Grippers bolt to this part, the last one of a robot arm for 10 kg.

The tool side must be ISO 9409-1-40-4-M6: four M6 on a 40 mm circle, a 25 mm H7 recess and a 6 mm dowel hole on the same circle. That face lies 14 mm ahead of the wrist reducer's output face, which is the datum. The output is 44 mm across, with six M4 threads on a 17 mm circle and a 4 mm dowel, standing 4 mm proud, on a 34 mm circle. A shaft seal with a 50 mm bore closes the gap round the part, and grease must not get out past it or through it.

The drive turns it at up to 600°/s with 30 N m peak. Customers change grippers often, and coolant gets on it. We need 120 a year.

Steel, because gripper screws go in and out for years and a seal rubs on the rim: C45, turned from bar and blackened. The tool's holes are then drilled, tapped and reamed on the mill. Before blackening, the rim is plunge-ground to Ra 0.2 to 0.8, because the spiral that turning leaves would carry grease out under the seal.

The rim is 50 mm across, which is both the seal's track and enough for the 40 mm circle. Behind the datum it reaches 2 mm over the output, and that 44 mm recess centres it.

The standard's 25 mm recess also hides the fixing. It is 10 mm deep and leaves a 4 mm web, through which the six M4 go into the output. Their heads reach 24 mm across, so they just fit. At about 4 kN each and a friction of 0.15 they hold 31 N m, barely over the 30 N m peak; this is the part's tight spot. That is class 8.8, and a torque wrench scatters by more than the margin. So the screws must be class 12.9, which at about 7 kN each hold 54 N m.

The M6 threads are 9 mm deep and blind, with about 2 mm of steel left under the drill's point, so no grease passes. The six M4 holes do go through the web, so the joint with the output must get a bead of liquid gasket outside them. A reamed hole in the back takes the output's dowel.

CAD program (build123d, mm):

```python
"""Tool flange."""

import math
from collections import namedtuple
from functools import cache
from build123d import *

FLANGE_REACH = 80  # axis 5 to the tool face
Reducer = namedtuple("Reducer", "d flange pcd screws screw body body_top spigot spigot_length out out_top out_pcd out_screws out_screw pin pin_angle")
ELBOW_REDUCER = Reducer(110, 44, 100, 12, 5, 88, 48, 110, 17, 68, 52, 40, 8, 8, 5, -75)  # the elbow's, built round a strain wave set and a crossed roller bearing
BEND_REDUCER = Reducer(79, -7, 71, 8, 4, 62, 18, 62, 9, 44, 27, 27, 6, 5, 4, 90)  # its flange lies on the input side
FLANGE_REDUCER = Reducer(79, 7, 71, 8, 4, 62, 9, 62, 17, 44, 14, 17, 6, 4, 4, 90)  # its output is drilled to order, inside the tool flange's recess
OUTPUT_PIN_PCD = {ELBOW_REDUCER: 58, BEND_REDUCER: 34, FLANGE_REDUCER: 34}  # of the dowel, where the screws' circle has no room for it
LEAD_IN = 0.5
FLANGE_SEAT_X = 52
TOOL_D, TOOL_PCD, TOOL_RECESS, TOOL_DOWEL = 50, 40, 25, 6  # ISO 9409-1-40-4-M6
PITCH = {3: 0.5, 4: 0.7, 5: 0.8, 6: 1, 8: 1.25, 10: 1.5, 12: 1.75, 16: 2, 25: 1.5, 32: 1.5}
CLEAR = {3: 3.4, 4: 4.5, 5: 5.5, 6: 6.6, 8: 9, 10: 11, 12: 13.5, 16: 17.5}
POINT = math.tan(math.radians(20))  # a 140 degree drill's point, for each mm of radius
UP = (0, 0, 1)
DOWN = (0, 0, -1)
RIGHT = (1, 0, 0)
BACK = (0, 1, 0)
OVER = Rot(180, 0, 0)


def facing(x, y, z, way=UP, across=None):
    """A place whose z axis looks along way."""
    return Plane((x, y, z), x_dir=across or (BACK if way[0] else RIGHT), z_dir=way).location


def polar(radius, angle):
    return radius * math.cos(math.radians(angle)), radius * math.sin(math.radians(angle))


def ring(place, pcd, count, start=0):
    return [place * Pos(*polar(pcd / 2, start + 360 * k / count)) for k in range(count)]


def turned(*profile):
    """A solid of revolution about z, from (radius, z) corners; a third number rounds its corner."""
    with BuildPart() as solid:
        with BuildSketch(Plane.XZ) as outline:
            Polygon(*[corner[:2] for corner in profile], align=None)
            for r, z, blend in [corner for corner in profile if len(corner) > 2]:
                fillet(outline.vertices().sort_by_distance((r, z))[0], blend)
        revolve(axis=Axis.Z)
    return solid.part


def remove(tool, places):
    with Locations(*places):
        add(tool, mode=Mode.SUBTRACT)


def drilled(places, d, depth, blind=False):
    remove(turned((0, 0), (d / 2, 0), (d / 2, -depth), (0, -depth - blind * POINT * d / 2)), places)


def tapped(places, d, depth, through=False, pitch=None):
    """Threads stand at their major diameter; under a blind one the tap drill runs on for two pitches."""
    pitch = pitch or PITCH[d]
    core, floor = round(d - pitch + 0.01, 1) / 2, -depth - 2 * pitch
    end = [(0, -depth)] if through else [(core, -depth), (core, floor), (0, floor - POINT * core)]
    remove(turned((0, 0), (d / 2, 0), (d / 2, -depth), *end), places)


def reamed(places, d, depth):
    """A blind H7 dowel hole."""
    remove(turned((0, 0), (d / 2, 0), (d / 2, -depth), (d / 2 - 0.1, -depth), (d / 2 - 0.1, -depth - 1), (0, -depth - 1 - POINT * (d / 2 - 0.1))), places)


def dowelled(place, d, to_point=False):
    """The H7 hole for one half of a dowel that is twice as long as thick; to_point: reamed right down to the drill's point."""
    if to_point:
        drilled([place], d, d + 1, blind=True)
    else:
        reamed([place], d, d + 0.5)


def bored(place, d, depth):
    """An H7 seat with its lead-in."""
    remove(turned((0, 0), (d / 2 + LEAD_IN, 0), (d / 2, -LEAD_IN), (d / 2, -depth), (0, -depth)), [place])


def output_holes(place, reducer):
    return ring(place, reducer.out_pcd, reducer.out_screws, 180 / reducer.out_screws)


def output_pin(reducer):
    return Pos(OUTPUT_PIN_PCD.get(reducer, reducer.out_pcd) / 2, 0, reducer.out_top)


TOOL_T = FLANGE_REACH - FLANGE_SEAT_X - FLANGE_REDUCER.out_top
TOOL_OUTSIDE = [(TOOL_D / 2 - LEAD_IN, TOOL_T), (TOOL_D / 2, TOOL_T - LEAD_IN), (TOOL_D / 2, LEAD_IN - 2), (TOOL_D / 2 - LEAD_IN, -2)]
TOOL_WEB = 4


@cache
def make_tool_flange():
    """ISO 9409-1-40-4-M6. Origin: on the reducer's output."""
    face = Pos(0, 0, TOOL_T)
    with BuildPart() as flange:
        add(turned((0, TOOL_T), *TOOL_OUTSIDE, (0, -2)))
        bored(facing(0, 0, -2, DOWN), FLANGE_REDUCER.out, 2)
        bored(face, TOOL_RECESS, TOOL_T - TOOL_WEB)
        drilled(output_holes(Pos(0, 0, TOOL_WEB), FLANGE_REDUCER), CLEAR[4], TOOL_WEB)
        tapped(ring(face, TOOL_PCD, 4, 45), 6, 9)
        reamed([face * Pos(0, TOOL_PCD / 2)], TOOL_DOWEL, 7)
        dowelled(Pos(0, 0, -FLANGE_REDUCER.out_top) * output_pin(FLANGE_REDUCER) * OVER, FLANGE_REDUCER.pin, to_point=True)
    return flange.part


result = make_tool_flange()
```
